This is the last wheel in a robot's drive. It turns the output shaft at 366 rpm, a third of the speed of the pinion that drives it, and delivers up to 0.44 N m in either direction.

Take the shaft's shoulder as zero and measure back towards the motor.
- The shaft has a knurled seat, 5.04 mm across, from 0 to 4 mm. The shoulder is 6 mm in diameter.
- A 12 mm shim lies round the shoulder at zero, and the gear runs against it to hold the shaft endwise.
- The driving pinion is steel: 12 teeth, module 0.5, 20°, profile shift +0.35, centre 12 mm away. It covers the whole space from 0 to 4.6 mm.
- At 4.6 mm the next wheel begins, and it overlaps this one.

Grease-filled housing; 6,000 a year.

A third of the speed means 36 teeth. Their -0.35 shift balances the pinion's and keeps the centres at 12 mm.

I use 4 mm of the 4.6 mm available, which leaves 0.6 mm to the next wheel. The tooth force is 0.44 / 0.009 = 49 N. Over 4 mm of face, with a form factor of about 0.3, that is some 80 MPa, which sintered steel can carry.

The gear is a plain disc with teeth and a bore, the same section all the way through. Powder can be pressed straight into that form and ejected, so sintering gives finished teeth without cutting. Only the bore is sized afterwards.

That 5.0 mm bore presses onto the knurl with 0.04 mm of interference. The knurl has to hold 0.44 / 0.0025 = 176 N at its surface, so I don't rely on a smooth fit. A 0.15 mm chamfer keeps the bore's edge off the shoulder's corner, and the flat face runs on the shim.

The part in build123d (millimetres):

```python
"""Output gear. z = 4 is the face at the shaft's shoulder, the brief's zero; z = 0 is the face towards the motor."""

from math import acos, cos, degrees, pi, radians, sin, tan
from build123d import *

def polar(radius, angle, centre=(0, 0)):
    return centre[0] + radius * cos(radians(angle)), centre[1] + radius * sin(radians(angle))


LEAD_IN = 0.3
MODULE, PRESSURE_ANGLE, SHIFT, BACKLASH = 0.5, 20, 0.35, 0.02
OUTPUT_TEETH = 36
OUTPUT_WHEEL = 4
SEAT_D = 5


def gear_outline(teeth, shift):
    """Involute teeth, one of them centred on +x."""
    involute = lambda angle: tan(angle) - angle
    pressure, pitch = radians(PRESSURE_ANGLE), MODULE * teeth / 2
    base, tip, root = pitch * cos(pressure), pitch + MODULE * (1 + shift), pitch - MODULE * (1.25 - shift)
    half = (pi / 2 + 2 * shift * tan(pressure) - BACKLASH / MODULE) / teeth + involute(pressure)
    flank = [(r, degrees(half - involute(acos(base / r)))) for r in (base + (tip - base) * (k / 4) ** 1.5 for k in range(5))]
    step, foot = 360 / teeth, flank[0][1]
    with BuildLine() as tooth:
        for side in (-1, 1):
            Line(polar(root, side * foot), polar(base, side * foot))
            Spline(*[polar(r, side * angle) for r, angle in flank])
        ThreePointArc(*[polar(tip, side * flank[-1][1]) for side in (-1, 0, 1)])
        ThreePointArc(polar(root, foot), polar(root, step / 2), polar(root, step - foot))
    with BuildSketch() as outline:
        make_face([edge.rotate(Axis.Z, k * step) for k in range(teeth) for edge in tooth.edges()])
    return outline.sketch


with BuildPart() as gear:
    extrude(gear_outline(OUTPUT_TEETH, -SHIFT), amount=OUTPUT_WHEEL)
    with Locations((0, 0, OUTPUT_WHEEL)):
        CounterSinkHole(SEAT_D / 2, SEAT_D / 2 + LEAD_IN / 2, counter_sink_angle=90)

result = gear.part
```
